This is the underside of a robot's lid, and it closes a suction tank. Measured from the middle of the tank's mouth at the top of its lip (x toward the hinge), the lip is an oval of 193 x 287 mm, long side across, and a filter's grip ends 7 mm below. Close round the outside of the lip, a foam gasket 10.5 mm wide and 6 mm thick is glued to this part, and the tank squeezes it to 4 mm. A blocked fan pulls with 15 kPa. Hinge arms bolt on at x 196 and 209, y ±30, and strut brackets at x 32 and 48, y ±162, all 4 mm up. The lid's top skin lies 17 mm up, with screws at (182, ±140), (12, ±185) and (-98, ±150). A screen hangs down to 9.5 mm. A stop button's 26 x 24 mm block passes through at x 188. A sprung handle flap, 120 mm wide, turns about x -113, 15 mm up, and dips 24 degrees over 43 mm. 2,000 a year.

Suction decides the middle. Over the mouth I thicken the floor from 2.5 to 3.6 mm and let it rest on the lip. Taken as a simply supported rectangle, it sees 0.49 x 0.015 x 193²/3.6² = 21 MPa, about half of what ABS bears. It could sag several millimetres onto the filter; to be tested with the fan blocked.

The rest is a shallow dish with many fixings, so it is injection-moulded, with its holes and details along the pull. The flap's edge dips 43 x sin 24° = 17.5 mm, deeper than the floor, so a closed pocket sinks there and keeps the tank airtight. Unloaded, it clears the filter's grip by 1.3 mm.

Two notched cradles hold the flap's pins, and the top skin closes them. A small spigot locates its spring. A 42 mm hole passes the stop button's block, and a slot that opens into it passes the screen's cable.

CAD program (CadQuery, mm):

```python
"""Lid tray. x and y count from the robot's middle, z from the floor; the brief's datum is at (-62, 0, 661)."""

import math
from itertools import accumulate
import cadquery as cq

TOP_Z = 681
WALL = 3
FRONT_R, REAR_R, SIDE_R, STATIONS = 850, 2100, 2500, (8, 8, 5, 6, 6)
LID = (167, -198, 203, 66, 62)
HANDLE = (-178, -132, 120)
STOP_X = 126
HINGE_Y = 30
LID_FLOOR = 665
DISH_Z, DISH_T, LID_SCREWS = 661, 3.6, ((120, 140), (-50, 185), (-160, 150))  # the dish bears the suction
STRUT_Y = 178
STRUT_HEAD = (-22, 652)
MOUTH_X = -62
MOUTH_Y = 47
SIDES = (1, -1)


def oblong(z, u, v, w, h, r):
    """A rounded rectangle at a height; with w = 2 * r its ends are round."""
    a, b, k = w / 2 - r, h / 2 - r, r * math.sqrt(0.5)
    path = cq.Workplane(origin=(u, v, z)).moveTo(-w / 2, -b).threePointArc((-a - k, -b - k), (-a, -h / 2))
    if a > 1e-5:
        path = path.lineTo(a, -h / 2)
    path = path.threePointArc((a + k, -b - k), (w / 2, -b)).lineTo(w / 2, b).threePointArc((a + k, b + k), (a, h / 2))
    if a > 1e-5:
        path = path.lineTo(-a, h / 2)
    return path.threePointArc((-a - k, b + k), (-w / 2, b)).close().val()


def tapered(*sections):
    """A ruled body through sections."""
    return cq.Solid.makeLoft(list(sections), True)


def plan(front, rear, half, r_front, r_rear, inset=0.0):
    """Stations round a plan of tangent arcs: bowed nose, corner, bowed side, corner, bowed tail, and back on the right."""
    side, nose, tail = cq.Vector(0, half - SIDE_R), cq.Vector(front - FRONT_R, 0), cq.Vector(rear + REAR_R, 0)

    def corner(end, big, r, way):
        a, b, span = big - r, SIDE_R - r, side - end
        along, u = (a * a - b * b + span.Length**2) / (2 * span.Length), span.normalized()
        return end + u * along + cq.Vector(-u.y, u.x) * (way * math.sqrt(a * a - along * along))

    a, b = corner(nose, FRONT_R, r_front, 1), corner(tail, REAR_R, r_rear, -1)
    turns = [0, *(math.atan2(v.y, v.x) for v in (a - nose, a - side, b - side, b - tail)), math.pi]
    arcs = zip((nose, a, side, b, tail), (FRONT_R, r_front, SIDE_R, r_rear, REAR_R), turns, turns[1:], STATIONS)
    left = [
        c + cq.Vector(math.cos(t), math.sin(t)) * (r - inset)
        for c, r, t0, t1, n in arcs
        for t in (t0 + (t1 - t0) * k / n for k in range(n))
    ]
    return [*left, cq.Vector(rear + inset, 0), *(cq.Vector(p.x, -p.y) for p in left[:0:-1])]


def skin(*courses):
    """A solid through courses of stations: each is a closed, smooth spline in spans of six stations."""
    count, first = len(courses[0]), courses[0] * 2
    run = [0, *accumulate((b - a).Length for a, b in zip(first, first[1:]))]
    marks = [*range(3, count - 1, 6), count + 3]

    def spans(points):
        whole = cq.Edge.makeSpline(points, periodic=True, parameters=run[: count + 1])
        curve, twice = whole._geomAdaptor(), points * 2

        def way(k):
            return cq.Vector(curve.DN(run[k % count], 1))

        return [
            cq.Edge.makeSpline(twice[a : b + 1], tangents=[way(a), way(b)], parameters=run[a : b + 1], scale=False)
            for a, b in zip(marks, marks[1:])
        ]

    rings = [spans(points) for points in courses]
    walls = [cq.Face.makeRuledSurface(a, b) for low, high in zip(rings, rings[1:]) for a, b in zip(low, high)]
    ends = [cq.Face.makeFromWires(cq.Wire.assembleEdges(ring)) for ring in (rings[0], rings[-1])]
    return cq.Solid.makeSolid(cq.Shell.makeShell(walls + ends))


def both(*points):
    """The points, and their mirror images on the right."""
    return [(x, s * y) for x, y in points for s in SIDES]


def mouth(z, r):
    return oblong(z, MOUTH_X, 0, 2 * r, 2 * (r + MOUTH_Y), r)


def lid_plan(z, inset):
    return [cq.Vector(p.x, p.y, z) for p in plan(*LID, inset)]


FLAP_PIN = (HANDLE[0] + 3, 0, 676)
FLAP_SPRING = -162
FLAP_POCKET_Z = 655.3
ARM_SCREWS = both((134, HINGE_Y), (147, HINGE_Y))
HEAD_SCREWS = both(*((STRUT_HEAD[0] + dx, STRUT_Y - 16) for dx in (-8, 8)))


def lid_body(w):
    def pocket(z, g):
        return oblong(z, -137, 0, 34 - 2 * w + g, 129 - 2 * w + g, 7 - w)

    dish = skin(
        lid_plan(LID_FLOOR + w, 10 + 0.6 * w),
        lid_plan(TOP_Z - 5 + 0.3 * w, 1.5 + w),
        lid_plan(TOP_Z + w, 1.4 + w),
    )
    mouth_dish = tapered(
        mouth(DISH_Z + DISH_T * bool(w), 108 - 0.3 * w),
        mouth(LID_FLOOR + 1 + w, 110.5 - 0.6 * w),
    )
    panel = tapered(
        oblong(LID_FLOOR - 2 + w, -27, 0, 226 - w, 298 - w, 24 - w / 2),
        oblong(LID_FLOOR + 1 + w, -27, 0, 230 - w, 302 - w, 26 - w / 2),
    )
    flap_pocket = tapered(pocket(FLAP_POCKET_Z + 1.2 * w, 0), pocket(LID_FLOOR + w, 0.4))
    return dish.fuse(mouth_dish, panel, flap_pocket)


def holes(points, d, length):
    return cq.Workplane(origin=(0, 0, 650)).pushPoints(points).circle(d / 2).extrude(length)


x, _, z = FLAP_PIN
notch = (
    cq.Workplane("XZ")
    .polyline([(x - 2, z - 2), (x + 2, z - 2), (x + 2.2, 690), (x - 2.2, 690)])
    .close()
    .extrude(90, both=True)
    .edges("|Y")
    .edges("<Z")
    .fillet(1.9)
)
cradles = [
    cq.Workplane(origin=(x, s * 63.5, LID_FLOOR + 1))
    .rect(9, 2)
    .workplane(offset=TOP_Z - WALL - LID_FLOOR - 1)
    .rect(8.6, 1.7)
    .loft(ruled=True)
    .cut(notch)
    for s in SIDES
]
spring_peg = cq.Workplane(origin=(FLAP_SPRING, 0, DISH_Z + 2)).circle(2).extrude(4.5, taper=2)

far = cq.Workplane(origin=(0, 0, TOP_Z - WALL)).rect(800, 800).extrude(800 - TOP_Z + WALL)
windows = [
    holes([(STOP_X, 0)], 42, 25),
    cq.Workplane(origin=(108, 19, 650)).rect(34, 10).extrude(25).edges("|Z").fillet(4),
    holes(ARM_SCREWS + HEAD_SCREWS, 4.5, 19),
    holes(both(*LID_SCREWS), 3.4, 19),
]

# the outer body less trims, windows and the room inside, with cradles and the spring's peg
tray = cq.Workplane(obj=lid_body(0).clean()).cut(far, clean=False)
for window in windows:
    tray = tray.cut(window, clean=False)
tray = tray.cut(cq.Workplane(obj=lid_body(2.5)), clean=False)
for body in (*cradles, spring_peg):
    tray = tray.union(body, clean=False)

result = tray
```
